A control panel closes an electrical box in the side of a shop-floor cart. Dust and splashes must stay out of the joint, and the panel comes off now and then for service.

The panel is 620 × 295 mm with 3 mm corners. It covers an opening of 576 × 250 mm with 6 mm corners in a flat steel wall, and both share one centre. Eight M5 screws pass through the panel into the wall, at x = ±100 and ±300, y = ±137.5. Their tapped holes go right through the wall and open inside the box. With the screws down, the gap between panel and wall is 2 mm. Design the seal for that gap. We need 30 a year.

The seal must follow two flat sheet faces under light screw pressure, so it has to be soft. I choose closed-cell EPDM foam, which doesn't soak up water. It is cut 3 mm thick, and the 2 mm gap squeezes it by a third.

It is one closed frame, as large as the panel outside and as the opening inside. That makes it about 22 mm wide, and there are no joints to leak. The eight screws pass through 5.5 mm holes in it. Inside each hole at least 9 mm of foam remains, so water in a hole can't spread between the sheets to the opening. But the gasket doesn't stop water that follows a screw's thread through the wall into the box. An M5 sealing washer with a rubber face must therefore go under each screw head.

The sheet is self-adhesive and stays on the panel when that is taken off. A laser cuts outline, opening and holes in one go. At 30 a year a punching die wouldn't pay.

CAD program (OpenSCAD, mm):

```openscad
// Panel gasket.

$fn = 96;

HATCH_R = 6;
PANEL_W = 620;
PANEL_H = 295;
PANEL_R = 3;
PANEL_OPENING = [576, 250];
PANEL_SCREWS = [for (y = [-137.5, 137.5], x = [-300, -100, 100, 300]) [x, y]];
PANEL_GASKET_T = 3;
CLEAR_M5 = 5.5;

module rounded_rect(size, r) {
    offset(r = r)
        square([size[0] - 2 * r, size[1] - 2 * r], center = true);
}

module gasket() {
    linear_extrude(height = PANEL_GASKET_T)
        difference() {
            rounded_rect([PANEL_W, PANEL_H], PANEL_R);
            rounded_rect(PANEL_OPENING, HATCH_R);
            for (p = PANEL_SCREWS)
                translate(p)
                    circle(d = CLEAR_M5);
        }
}

gasket();
```
